An outrunner motor on a farm drone needs a guard that keeps stalks and fingers off its windings but lets cooling air in. Heights count from the mounting face toward the rotor. The motor's base has a flat underside at 2 mm, out to 58 mm radius, and stands on four 13 mm feet on an 82 mm square that reach down to 0. The spinning steel ring, 166 mm across, starts at 23 mm. Three 7.6 mm leads, 11 mm apart, run down to −16 mm in a row 68 mm from the axis. A boot guides them; its body is 38.6 × 13.4 mm, lies between −4 and +2 mm, and takes two 2.9 mm tapping screws from outside at −1 mm, 33 mm apart. The mount below reaches 53 mm from the axis on that side. Rain, dust and hosing are daily; 160,000 are needed a year.

The guard is a bowl moulded in PA6-GF30, with walls of about 1.6 to 2 mm. Its 2 mm floor fills the space between mount and base, with 13.4 mm holes for the feet, so the base traps it when the motor's own screws are tightened. The feet carry the screws' force, not the plastic. The floor must therefore come out no thicker than the feet are tall, or it would creep under that force and let the screws slacken. As drawn it fails this: both are 2 mm, so with ordinary spread many floors would be the thicker. The floor must be drawn at 1.8 mm, which leaves 0.1 mm for the spread of each part, with a few pointed pips 0.4 mm high on top, which the base crushes so that the guard can't rattle. The rim ends at 17 mm, 6 mm short of the spinning ring.

Air enters through 41 vents in the sloping wall. Each vent is two pockets, one from each half of the mould, that pass each other in the slope. The vents therefore need no slides, and their lips stay blunt. The pockets lean 3° where the steel shuts.

The 60° sector at the leads has no vents. There a box drops to −6 mm, beyond the mount's flank. The boot sits on the box's floor, its sleeves pass through a slot, and its two screws go through 3.1 mm holes drilled in the outer wall.

CAD program (CadQuery, mm):

```python
"""Motor guard."""

import math
import cadquery as cq


def polar(r, degrees):
    return r * math.cos(math.radians(degrees)), r * math.sin(math.radians(degrees))


def slope(degrees):
    return math.tan(math.radians(degrees))


def four(x, y):
    return [(x, y), (-x, y), (-x, -y), (x, -y)]


DRAFT = 1
SHUT_OFF = 3  # draft of windows and notches, where the halves of a mould shut on each other
MOTOR_SCREWS, FOOT_D = four(41, 41), 13
LEAD_Y = 68
LEAD_BOX_SCREWS = [cq.Plane((x, 79 - 15 * slope(5), -1), (1, 0, 0), (0, *polar(1, -5))) for x in (16.5, -16.5)]
GUARD_SECTION = [(46, 0), (66, 0), (77, 5), (82, 15), (82 + 2 * slope(DRAFT), 17), (80.4, 17), (80.3, 15.4), (75.7, 6.4), (65.8, 2), (46, 2)]


def rounded(length, width, r):
    return cq.Sketch().rect(length, width).vertices().fillet(r)


def spin(corners):
    """Revolves a section of (r, z) about the Z axis."""
    return cq.Workplane("XZ").polyline(corners).close().revolve(360, (0, 0, 0), (0, 1, 0))


hub, floor, knee, shoulder, rim = GUARD_SECTION[:5]

# lead box, blended into its sector of the bowl
sector = (
    cq.Sketch()
    .polygon([hub, floor, knee, shoulder, (hub[0], shoulder[1]), hub])
    .vertices("not(<X or >X)")
    .fillet(2)
)
lead_box = cq.Workplane("YX", origin=(0, 67, 14)).placeSketch(rounded(24, 46, 6)).extrude(20, taper=5)
guard = (
    cq.Workplane("XZ")
    .placeSketch(sector)
    .revolve(54, (0, 0, 0), (0, 1, 0))
    .rotate((0, 0, 0), (0, 0, 1), 63)
    .union(lead_box)
    .edges(cq.selectors.NearestToPointSelector((0, 55 + 14 * slope(5), 0)))
    .fillet(1)
)

# the bowl, hollow and open at the hub
guard = guard.union(spin([(0, 0), floor, knee, shoulder, rim, (0, rim[1])]))
guard = guard.cut(spin([(0, 17), *GUARD_SECTION[5:], (hub[0] - 2 * slope(3), 0), (0, 0)]))

# inside of the lead box and the slot for the leads
guard = guard.cut(
    cq.Workplane("YX", origin=(0, 67, 14)).placeSketch(rounded(20, 42, 4)).extrude(18, taper=5)
)
guard = guard.cut(
    cq.Workplane("YX", origin=(0, LEAD_Y, -4)).placeSketch(rounded(11.2, 33.6, 5)).extrude(2, taper=3)
)

# holes for the motor's feet
foot_r = (FOOT_D + 0.4) / 2
foot_hole = cq.Solid.makeCone(foot_r - 2 * slope(3), foot_r, 2)
guard = guard.cut(cq.Workplane("XY").pushPoints(MOTOR_SCREWS).eachpoint(lambda loc: foot_hole.moved(loc)))

# A vent is two pockets that pass each other in the sloping wall, so both its lips are blunt.
guard = guard.cut(
    cq.Workplane("XY", origin=(0, 0, 4))
    .polarArray(80.6, 120, 300, 41)
    .rect(6.8, 5)
    .extrude(7.2, taper=SHUT_OFF)
)
guard = guard.cut(
    cq.Workplane("YX", origin=(0, 0, 16))
    .polarArray(77.25, 30, 300, 41)
    .rect(4.5, 4.3)
    .extrude(7.8, taper=SHUT_OFF)
)

# screw holes through the wall of the lead box
for seat in LEAD_BOX_SCREWS:
    guard = guard.cut(cq.Workplane(seat).circle(3.1 / 2).extrude(-3))

result = guard
```
